In a welding arm's elbow, a crossed roller bearing carries the turning forearm. Its outer ring must be clamped to the elbow, but the forearm hides the front of its screw holes. Screws therefore come through from the elbow, and I need the piece that they pull against.

Origin: the bearing's front face, on its axis. The outer ring runs from 84 to 120 mm in diameter. Six M5 screws come through it on a 105 mm circle, at 67.5° and then every 45° to 292.5°. They stand 7 mm out of the face.

The forearm turns inside and in front: its hub is 80 mm in diameter, and its body starts 10 mm from the face. Neither may touch.

Forearm and torch tilt the bearing with about 190 N·m. Make 12 a year.

Six loose nuts couldn't be held behind the forearm, so one ring carries all the threads. It is laser-cut from 8 mm S235, tapped in a jig and zinc plated.

The outside is 120 mm, flush with the bearing. The 88 mm bore keeps the ring off the bearing's turning inner part, which ends at 84 mm, and leaves 4 mm all round the forearm's hub. At 8 mm thick it stays 2 mm short of the forearm's body.

That thickness takes the full 7 mm of each M5 screw. The tilt adds roughly 1 kN to the most loaded screw, small beside a preload of about 9 kN.

The six threads follow the elbow's screws, which leave out two of the eight places on the circle. The ring therefore fits in one angular position only.

CAD program (build123d, mm):

```python
"""Nut ring. The forearm covers the roll bearing's counterbores, so the screws come from the elbow and draw this ring onto the bearing."""

import math
from collections import namedtuple
from types import SimpleNamespace as Sizes
from build123d import *

def ring(count, pcd, start=0.0):
    return spread([start + 360 * k / count for k in range(count)], pcd)


def spread(angles, pcd):
    return [(pcd / 2 * math.cos(math.radians(a)), pcd / 2 * math.sin(math.radians(a))) for a in angles]


ROLLER = Sizes(bore=55, split=84, d=120, t=15, lip=3, inner=ring(8, 65), outer=ring(8, 105, 22.5), sink=(9.5, 5.4))  # crossed roller bearing RU85: M5 in the inner ring, counterbored holes in the outer
NUT_RING = (88, 8)
PITCH = {3: 0.5, 4: 0.7, 5: 0.8, 6: 1, 8: 1.25, 10: 1.5, 12: 1.75, 16: 2, 20: 2.5}
Facing = namedtuple("Facing", "at w h rise core boss", defaults=(None, 8, 0, 0))  # an open face, round if h is None; it may keep a boss
Pocket = namedtuple("Pocket", "at w h r rise")  # its floor lies at the place
Bore = namedtuple("Bore", "at d depth core lead ground", defaults=(0, 0, False))  # core: the hole that is there already; lead: chamfer of a fit
Holes = namedtuple("Holes", "at spots d depth kind through", defaults=("drill", True))  # drill, blind, tap, ream, flat or rivet


def thread_depth(m):
    return 2 * m + 1.5


def tapped(at, spots, m, through=0, depth=0):
    return Holes(at, spots, m, through or depth or thread_depth(m), "tap", bool(through))


def machine(cuts):
    """Cuts faces, pockets, bores and holes into the part that is being built."""
    for cut in cuts:
        if isinstance(cut, (Facing, Pocket)):
            with BuildSketch(Plane(cut.at)) as outline:
                if isinstance(cut, Pocket):
                    RectangleRounded(cut.w, cut.h, cut.r)
                elif cut.h:
                    Rectangle(cut.w, cut.h)
                else:
                    Circle(cut.w / 2)
                    if cut.boss:
                        Circle(cut.boss / 2, mode=Mode.SUBTRACT)
            extrude(outline.sketch, cut.rise, dir=Plane(cut.at).z_dir, mode=Mode.SUBTRACT)
        elif isinstance(cut, Bore):
            r = cut.d / 2
            mouth = [(r, -cut.lead), (r + cut.lead, 0)] if cut.lead else [(r, 0)]
            add(cut.at * revolved([(0, 0), (0, -cut.depth), (r, -cut.depth), *mouth]), mode=Mode.SUBTRACT)
        else:
            r, deep = cut.d / 2, cut.depth + cut.through
            hole = [(0, 0), (r, 0), (r, -deep), (0, -deep)]
            if cut.kind == "tap" and not cut.through:
                core, end = r - PITCH[cut.d] / 2, deep + 2.5 * PITCH[cut.d]
                hole[3:] = [(core, -deep), (core, -end), (0, -end)]
            elif cut.kind == "blind":
                hole[3] = (0, -deep - 0.3 * cut.d)  # the drill's point
            tool = revolved(hole)
            add([cut.at * Pos(*p, 0) * tool for p in cut.spots], mode=Mode.SUBTRACT)


def revolved(profile, rounds=()):
    """A solid about z from (radius, z) points; rounds: (index of a point, fillet radius)."""
    with BuildPart() as part:
        with BuildSketch(Plane.XZ) as outline:
            Polygon(*profile, align=None)
            for k, radius in rounds:
                fillet(outline.vertices().sort_by_distance((*profile[k], 0))[0], radius)
        revolve(axis=Axis.Z)
    return part.part


ROLL_SCREWS = ROLLER.outer[1:-1]  # the gearhead covers the other two
NUT_RING_CUTS = [tapped(Pos(0, 0, NUT_RING[1]), ROLL_SCREWS, 5, NUT_RING[1])]

with BuildPart() as part:
    with BuildSketch():
        Circle(ROLLER.d / 2)
        Circle(NUT_RING[0] / 2, mode=Mode.SUBTRACT)
    extrude(amount=NUT_RING[1])
    machine(NUT_RING_CUTS)

result = part.part
```
